A charged spring mechanism tries to turn its camshaft onward. A cam on the shaft leans against a pawl until the pawl is let go, and the breaker closes. This latch cam is to be designed. Positions are from the shaft's axis, seen from the right with the front at the left.

- The shaft turns anticlockwise only, and pushes with up to 6.7 N m when latched.
- Latched, the cam must touch the pawl's end face 7 mm behind and 24.3 mm above the axis, and push it forward and 40° upward. The face ends in a toe 1.3 mm in front of that point and 1.5 mm below it, which the cam must not touch.
- The pawl is 5 mm thick and pivots 29 mm in front and 33 mm above. Once free, it is lifted by the cam, which passes beneath it.
- Shaft seat: 17 mm in diameter with two flats 14 mm apart. When latched, the flats slope 34° down to the rear.
- Loose rings on both sides of the cam set its place along the shaft.
- 4000 a year.

Contact is to take place on a nose of 4 mm radius, 24 mm from the axis. The push acts on a lever of 23 mm, so the pawl sees 6.7 N m / 0.023 m = 290 N. Since the nose is rounded, it can slide under the pawl once that is free.

A web joins the nose to a hub of 12 mm radius. On the leading side the web is cut back to a steep face with a 4 mm corner radius at its foot. A straight flank from hub to nose would run into the pawl's toe. The nose's 4 mm arc is carried on 24.5° past the point where such a flank leaves it, and runs smoothly into the steep face. If it ended at the flank, it would stop 4.5° short of the contact point, and a remnant of the flank would meet the steep face in a corner 0.09 mm proud of the arc, on which the pawl would bear.

The bore has two flats, 14.1 mm apart, which carry the torque and fix the angle: the nose stands at 99° to them. The cam is 5 mm thick, as is the pawl.

Every outline runs straight through the thickness, so the cam can be pressed from powder and sintered with nose, notch and flatted bore finished. It is hardened to 55 HRC against wear at the nose. Both faces are ground, because the rings beside them pass on any error in thickness.

The model, in build123d:

```python
"""Latch cam. The origin is on the shaft's axis, in the cam's left face; y points to the rear and z up.
Drawn with the bore's flats level, which is 34 degrees anticlockwise of its latched position."""

from math import acos, atan2, cos, degrees, dist, radians, sin
from build123d import *

def polar(p, r, a):
    return (p[0] + r * cos(radians(a)), p[1] + r * sin(radians(a)))


def bearing(p, q):
    return degrees(atan2(q[1] - p[1], q[0] - p[0]))


def swung(p, pivot, a):
    return polar(pivot, dist(pivot, p), bearing(pivot, p) + a)


O = (0, 0)
RIGHT = (1, 0, 0)
REAR = (0, 1, 0)
CUT = Mode.SUBTRACT
CAMSHAFT = (3, 100)
LATCH_T = 5
CAM_SEAT = (17, 14)
CAM_LATCH = 326
LATCH_NOSE = polar(CAMSHAFT, 24, 65)


def side(x=0, origin=O):
    """A side view at x. The point named origin becomes the piece's own."""
    return Plane((x, -origin[0], -origin[1]), x_dir=REAR, z_dir=RIGHT)


def about(u, v, w, h):
    return (u - w / 2, u + w / 2, v - h / 2, v + h / 2)


def outline(*corners, mode=Mode.ADD):
    """A polygon in the open sketch; a corner's third number is its radius."""
    if sum(a[0] * b[1] - a[1] * b[0] for a, b in zip(corners, corners[1:] + corners[:1])) < 0:
        corners = corners[::-1]
    face = Face(Wire.make_polygon([c[:2] for c in corners]))
    for c in corners:
        if len(c) > 2:
            face = face.fillet_2d(c[2], [face.vertices().sort_by_distance((c[0], c[1], 0))[0]])
    add(face, mode=mode)


def rect(box, r=0, mode=Mode.ADD):
    outline(*[(box[u], box[v], r)[:3 if r else 2] for u, v in ((0, 2), (1, 2), (1, 3), (0, 3))], mode=mode)


def discs(d, *centres, mode=Mode.ADD):
    with Locations(*centres):
        Circle(d / 2, mode=mode)


def web(p, r, q, s, mode=Mode.ADD):
    """Two eyes and the web between their tangents."""
    a, b = bearing(p, q), degrees(acos((r - s) / dist(p, q)))
    p1, p2, q1, q2 = polar(p, r, a + b), polar(p, r, a - b), polar(q, s, a + b), polar(q, s, a - b)
    add(Face(Wire([Edge.make_three_point_arc(p1, polar(p, r, a + 180), p2), Edge.make_line(p2, q2), Edge.make_three_point_arc(q2, polar(q, s, a), q1), Edge.make_line(q1, p1)])), mode=mode)


def sector(centre, inner, outer, a, b, mode=Mode.ADD):
    rim, hub = [[polar(centre, r, t) for t in (a, (a + b) / 2, b)] for r in (outer, inner)]
    edges = [Edge.make_line(hub[0], rim[0]), Edge.make_three_point_arc(*rim), Edge.make_line(rim[2], hub[2])]
    add(Face(Wire(edges + ([Edge.make_three_point_arc(*hub[::-1])] if inner else []))), mode=mode)


def flatted_bore(centre, d, flats):
    """A bore that slides onto a seat with two driving flats."""
    with BuildSketch(mode=Mode.PRIVATE) as bore:
        discs(d + 0.1, centre)
        rect(about(*centre, 2 * d, flats + 0.1), mode=Mode.INTERSECT)
    add(bore.sketch, mode=CUT)


throat = polar(polar(LATCH_NOSE, 4, 160), 11.5, 250)
crown, root, out, nose = [swung(q, CAMSHAFT, -CAM_LATCH) for q in (polar(throat, 22, 70), throat, polar(throat, 14, 180), LATCH_NOSE)]
with BuildPart() as p:
    with BuildSketch(side(0, CAMSHAFT)):
        web(CAMSHAFT, 12, nose, 4)
        outline(crown, (*root, 4), out, mode=CUT)  # clears the closing pawl's toe
        for r, mode in ((5, CUT), (4, Mode.ADD)):  # the nose's arc replaces the flank's remnant, as far as the steep face
            sector(nose, 0, r, 65 - CAM_LATCH, 160 - CAM_LATCH, mode)
        flatted_bore(CAMSHAFT, *CAM_SEAT)
    extrude(amount=LATCH_T)

result = p.part
```
